A bullet camera, 20 mm across, 60 mm long and 40 g, looks along the jet of a water cannon from the right side of its sensor housing. Positions are along the jet from the tilt axis, then up from the jet line. The camera's axis runs 31 mm right of the jet at 40 mm up, from 184 to 244 mm; its 1.6 mm lead leaves at the rear.

The housing's flat side, 17.5 mm right of the jet, has 3.4 mm screw holes at (190, 50) and (212, 30), and a 10 mm hole at (182, 39) through which the lead must pass with its plug on. When the barrel stands 31.5° above level, no part may come nearer than 122 mm in front of the tilt axis, or it strikes the cover. Spray reaches it, and 1,500 are needed a year.

The cover decides the rear end. With the barrel fully up, the top rear corner of a plain block starting at 175 mm would come back to 175 × cos 31.5° − 53.5 × sin 31.5° = 121 mm and strike. A 5 mm bevel round the rear edge brings the nearest point to 124 mm.

The body is a half round of 13.5 mm radius on a flat side, 46 mm long, with 3.5 mm of wall round the camera. A 20 mm bore from the front stops at 184 mm, so the camera's place is fixed by pushing it home. A 14 mm chamber behind gives the lead room to turn into the 10 mm side hole, which passes the plug.

The two M3 threads lie 10 mm above and below the camera's axis, where 5.5 mm of thread fits without breaking into the bore. Two M2.5 screws from the outer side clamp the camera.

It is milled from 6061 bar, which stands spray bare, and drilled in a jig.

The part in CadQuery (millimetres):

```python
"""Camera holder."""

import cadquery as cq

PITCH = {2: 0.4, 2.5: 0.45, 3: 0.5, 4: 0.7, 5: 0.8, 6: 1, 8: 1.25, 12: 1.75}
HEAD_W = 35
CAMERA_D = 20
CAMERA_X = 31
CAMERA_H = 40
CAMERA_REAR = 184
HOLDER_R, HOLDER_REAR, HOLDER_FRONT, HOLDER_BEVEL, HOLDER_ROOM = 13.5, 175, 221, 5, (14, 176.5)
HOLDER_SCREWS, HOLDER_THREAD, CAMERA_SCREWS, LEAD_HOLE = [(190, 50), (212, 30)], 5.5, (187, 216), (182, 39, 10)  # the lead hole passes the camera's plug


def side(x):
    """The sensor head's side view at x, seen from the left."""
    return cq.Workplane(cq.Plane(origin=(x, 0, 0), xDir=(0, 0, 1), normal=(-1, 0, 0)))


def drilled_depth(size, depth):
    return depth + 2 * PITCH[size]


def tapped(part, points, size, depth):
    """A blind thread with its drilled run-out."""
    part = part.pushPoints(points).hole(size, depth)
    return part.pushPoints(points).hole(size - PITCH[size], drilled_depth(size, depth))


def holder_outline(z=0):
    return (
        cq.Workplane("XY", origin=(0, 0, z))
        .moveTo(HEAD_W / 2, CAMERA_H - HOLDER_R)
        .lineTo(CAMERA_X, CAMERA_H - HOLDER_R)
        .threePointArc((CAMERA_X + HOLDER_R, CAMERA_H), (CAMERA_X, CAMERA_H + HOLDER_R))
        .lineTo(HEAD_W / 2, CAMERA_H + HOLDER_R)
        .close()
    )


def make_camera_holder():
    part = (
        holder_outline(HOLDER_REAR)
        .extrude(HOLDER_FRONT - HOLDER_REAR)
        .faces("<Z")
        .edges("not <X")
        .chamfer(HOLDER_BEVEL)
    )
    part = (
        part.copyWorkplane(cq.Workplane("XY", origin=(0, 0, HOLDER_FRONT)))
        .pushPoints([(CAMERA_X, CAMERA_H)])
        .hole(CAMERA_D, HOLDER_FRONT - CAMERA_REAR)
        .pushPoints([(CAMERA_X, CAMERA_H)])
        .hole(HOLDER_ROOM[0], HOLDER_FRONT - HOLDER_ROOM[1])
        .faces(">Z")
        .edges(cq.selectors.RadiusNthSelector(0))
        .chamfer(0.5)
    )
    part = tapped(part.copyWorkplane(side(HEAD_W / 2)), HOLDER_SCREWS, 3, HOLDER_THREAD)
    part = part.pushPoints([LEAD_HOLE[:2]]).hole(LEAD_HOLE[2], CAMERA_X - HEAD_W / 2)
    return (
        part.copyWorkplane(cq.Workplane("YZ", origin=(CAMERA_X + HOLDER_R, 0, 0)))
        .pushPoints([(CAMERA_H, s) for s in CAMERA_SCREWS])
        .hole(2.5, HOLDER_R / 2)
    )


result = make_camera_holder()
```
